- Top plate of a nanopositioning stage: holders are screwed to it and light passes through it.
- Datum: centre of its underside, z up. "×4" repeats every 90°.
- Below, four lift pads, ×4: M3 threads at (45.5, -37.5) and (37.5, -45.5).
- Below, on three sides, all but +y: sensor targets centred at (63, 37.5), each with a 9 × 9 mm tongue 0.8 mm high and M2 screws at (60.7, 26.3) and (65.3, 26.3). Their place along y must hold within 0.05 mm.
- Two 3 mm gauge pins come up from below at (54, 2) and (-54, -2) during assembly.
- It moves in a recess 141.6 mm across flats and 161.4 mm across the cut corners, by up to 0.2 mm.
- Light path: at least 60 mm square. Top no higher than z 11.
- Holders: M3 screws, 50 N down, 30 N up, 120 N sideways; seat flat within 30 µm.
- Nothing may fall through into the mechanism.
- Clean room air; 200 needed yearly.

A flat, light plate with features on both faces suits milling from 7075, then lapping for the 30 µm seat and anodising. It is 6 mm thick and 140 mm across, with the corners cut by 27 mm, which leaves 0.8 mm to the recess all round.

Twenty M3 holes take the holders. They are 5.2 mm deep with flat bottoms and 4.4 mm of thread, so 0.8 mm of metal keeps screws and chips out of the mechanism. The eight pad screws sit in 3.3 mm counterbores: a 3 mm head stays below the seat, and 2.7 mm of plate remains under it.

Each target pocket is 9.04 mm long, which holds the tongue within 0.04 mm in the direction that matters. Across, it is 12.4 mm wide, so the cutter's 1.6 mm corner radii stay clear of the square tongue. Two reamed holes, 3.5 mm deep, take the gauge pins. The window is 66 mm square.

The part in FreeCAD (millimetres):

```python
"""Platform."""

from math import radians, tan

import FreeCAD as App
import Part
from FreeCAD import Vector

SIDES = [App.Placement(Vector(), App.Rotation(Vector(0, 0, 1), 90 * n)) for n in range(4)]
SENSED = [SIDES[0], SIDES[2], SIDES[3]]
CORE = {2: 1.6, 3: 2.5, 4: 3.3, 8: 6.8, 10: 9}
CLEAR = {2: 2.4, 3: 3.4, 6: 6.6}
REAM_STOCK = 0.15
REAM_RUN_OUT = 0.6
EDGE = 0.3
APERTURE, APERTURE_R = 66, 4.5
PLATFORM_T = 6
PLATFORM_HALF = 70
PLATFORM_CORNER = 27
PLATFORM_R = 1.5
LOAD_HOLES = [(40, -15), (40, 15), (40, 40), (60, -30), (60, 30)]  # M3
LOAD_THREAD, LOAD_DRILLED = 4.4, 5.2  # blind, so that no screw or chip reaches the mechanism
PAD_SCREWS = [(45.5, -37.5), (37.5, -45.5)]
HEAD_BORE, HEAD_DEPTH = 6, 3.3  # for ISO 4762 M3
SETTING_AT, SETTING_DEPTH = (54, 2), 3.5  # two 3 mm gauge pins from below place the platform while it is screwed on
PIN_D = 3
NOTCH_R = 1.6
PROBE_T = 3
PROBE_GAP = 0.5
BAY_X = 63
BAY_TO = 45.5
LEDGE_Y = BAY_TO - PROBE_T
TARGET_W = 9
TARGET_Y = LEDGE_Y - PROBE_GAP - TARGET_W / 2
KEY_W, KEY_L, KEY_DEPTH = 12.4, TARGET_W + 0.04, 1  # the platform's pocket for the target's tongue
TARGET_SCREWS = [(x, -11.2) for x in (-2.3, 2.3)]
TARGET_THREAD, TARGET_DRILLED = 4.1, 4.7


def around(shape, points, z=0, sides=SIDES):
    """Copies of a shape at places on the right side, repeated on the others."""
    return [shape.transformed((side * App.Placement(Vector(x, y, z), App.Rotation())).toMatrix())
            for side in sides for x, y in points]


def round_corners(prism, radius):
    """Fillet the upright edges of a prism."""
    middle = prism.CenterOfMass.z
    return prism.makeFillet(radius, [e for e in prism.Edges if abs(e.CenterOfMass.z - middle) < 0.01])


def rounded_box(length, width, height, radius):
    """A box centred in x and y, standing on z = 0."""
    return round_corners(Part.makeBox(length, width, height, Vector(-length / 2, -width / 2, 0)), radius)


def octagon(half, corner, radius, height):
    flat = half - corner
    points = [(half, -flat), (half, flat), (flat, half), (-flat, half),
              (-half, flat), (-half, -flat), (-flat, -half), (flat, -half)]
    outline = Part.makePolygon([Vector(x, y, 0) for x, y in points + points[:1]])
    return round_corners(Part.Face(outline).extrude(Vector(0, 0, height)), radius)


def drill_point(d):
    return d / 2 / tan(radians(59))


def blind(size, depth, core, drilled):
    """A hole upward from the origin, tapped or reamed in a deeper drilled one."""
    return Part.makeCylinder(size / 2, depth).multiFuse([
        Part.makeCylinder(core / 2, drilled),
        Part.makeCone(core / 2, 0, drill_point(core), Vector(0, 0, drilled)),
    ]).removeSplitter()


def tapped(size, depth, drilled):
    return blind(size, depth, CORE[size], drilled)


def reamed(size, depth):
    return blind(size, depth, size - REAM_STOCK, depth + REAM_RUN_OUT)


def counterbored(d, depth, bore, bore_depth):
    """A flat-bottomed hole downward from the origin, with a wider bore at its top."""
    hole = Part.makeCylinder(d / 2, depth, Vector(0, 0, -depth))
    return hole.fuse(Part.makeCylinder(bore / 2, bore_depth, Vector(0, 0, -bore_depth))).removeSplitter()


TARGET_HOLES = [(BAY_X + x, TARGET_Y + y) for x, y in TARGET_SCREWS]

platform = octagon(PLATFORM_HALF, PLATFORM_CORNER, PLATFORM_R, PLATFORM_T)
platform = platform.cut(rounded_box(APERTURE, APERTURE, PLATFORM_T, APERTURE_R))
platform = platform.makeChamfer(EDGE, [e for e in platform.Edges if e.CenterOfMass.z > PLATFORM_T - 0.01])

load_hole = counterbored(CORE[3], LOAD_DRILLED, 3, LOAD_THREAD)
platform = platform.cut(around(load_hole, LOAD_HOLES, PLATFORM_T))
pad_hole = counterbored(CLEAR[3], PLATFORM_T, HEAD_BORE, HEAD_DEPTH)
platform = platform.cut(around(pad_hole, PAD_SCREWS, PLATFORM_T))

key = rounded_box(KEY_W, KEY_L, KEY_DEPTH, NOTCH_R)
platform = platform.cut(around(key, [(BAY_X, TARGET_Y)], sides=SENSED))
target_hole = tapped(2, TARGET_THREAD, TARGET_DRILLED)
platform = platform.cut(around(target_hole, TARGET_HOLES, sides=SENSED))
setting_hole = reamed(PIN_D, SETTING_DEPTH)
platform = platform.cut(around(setting_hole, [SETTING_AT], sides=SIDES[::2]))

result = platform.removeSplitter()
Part.show(result)
```
